This part hangs a spray hose and an electric lead under a drone's arm, a 30 mm round tube, and 4,000 are needed a year. Looking along the arm, the 12 mm hose runs parallel to it with its axis 32 mm straight below the tube's, and the 4 mm lead runs at the hose's height, 11 mm to one side; the hose is threaded through before its fittings go on, but the lead must go in and out sideways with its plugs in place. The clip itself is pushed on over the tube's outer end, before the motor's mount is fitted there. It carries only their weight, shaken by the rotor, must not slide along the tube or mark it, and is wet with pesticide.

Gripping without marking, and with no screw to lose, points to rubber. I mould it in EPDM, which stands water and weather well; the pesticides in use still need a soak test.

The upper eye is 29.1 mm, 3% under the tube, so it stays put by its own stretch. The hose's eye is 12.6 mm, loose enough to thread the hose through. The lead's eye is 4 mm and open to the side by a 2 mm slot: the lead is pushed through the slot, which springs back behind it. A solid web joins the eyes and holds the hose at its 32 mm drop.

The clip is 12 mm wide. Its walls are 2.5 mm round the hose and the lead, and 2.95 mm round the tube's eye before it is stretched on. A groove 3 mm wide and 0.7 mm deep runs round its middle and parts it into two bands. Its shape is the same on both faces, so a simple two-part mould will do; the groove is a shallow undercut, which the soft rubber stretches over as it is pulled out.

The model, in CadQuery:

```python
"""Hose clip."""

import cadquery as cq

STRETCH = 0.97  # rubber and foam are made this much smaller than what they grip
TUBE_D = 30
HOSE_D, HOSE_CLIP_W, HOSE_CLIP_WALL, HOSE_CLIP_GROOVE = 12, 12, 2.5, (3, 0.7)
HOSE_DROP = 32
SPRAY_LEAD_D, SPRAY_LEAD_Y = 4, 11  # the electric lead runs beside the hose, in the same clips


def make_hose_clip():
    """Z runs along the arm, from the tube's axis, and -Y is down. A groove round its middle parts it into two bands. The electric lead is pushed into the open eye beside the hose."""
    wide, deep = HOSE_CLIP_GROOVE
    bores = [(STRETCH * TUBE_D, TUBE_D, (0, 0)), (HOSE_D + 0.6, HOSE_D + 0.6, (0, -HOSE_DROP)), (SPRAY_LEAD_D, SPRAY_LEAD_D, (SPRAY_LEAD_Y, -HOSE_DROP))]

    def blank(wall, width):
        body = cq.Workplane("XY").moveTo(0, -HOSE_DROP / 2).rect(2 * wall + 4, HOSE_DROP).extrude(width / 2, both=True)
        for _, held, at in bores:
            body = body.union(cq.Workplane("XY").moveTo(*at).circle(held / 2 + wall).extrude(width / 2, both=True))
        return body

    clip = (
        blank(HOSE_CLIP_WALL, HOSE_CLIP_W)
        .cut(cq.Workplane("XY").box(4 * TUBE_D, 4 * HOSE_DROP, wide))
        .union(blank(HOSE_CLIP_WALL - deep, wide))
    )
    for bore, _, at in bores:
        clip = clip.cut(cq.Workplane("XY").moveTo(*at).circle(bore / 2).extrude(HOSE_CLIP_W, both=True))
    mouth = cq.Workplane("XY", origin=(SPRAY_LEAD_Y, -HOSE_DROP, 0)).box(
        2 * SPRAY_LEAD_D, SPRAY_LEAD_D / 2, 2 * HOSE_CLIP_W, centered=(False, True, True)
    )
    return clip.cut(mouth)


result = make_hose_clip()
```
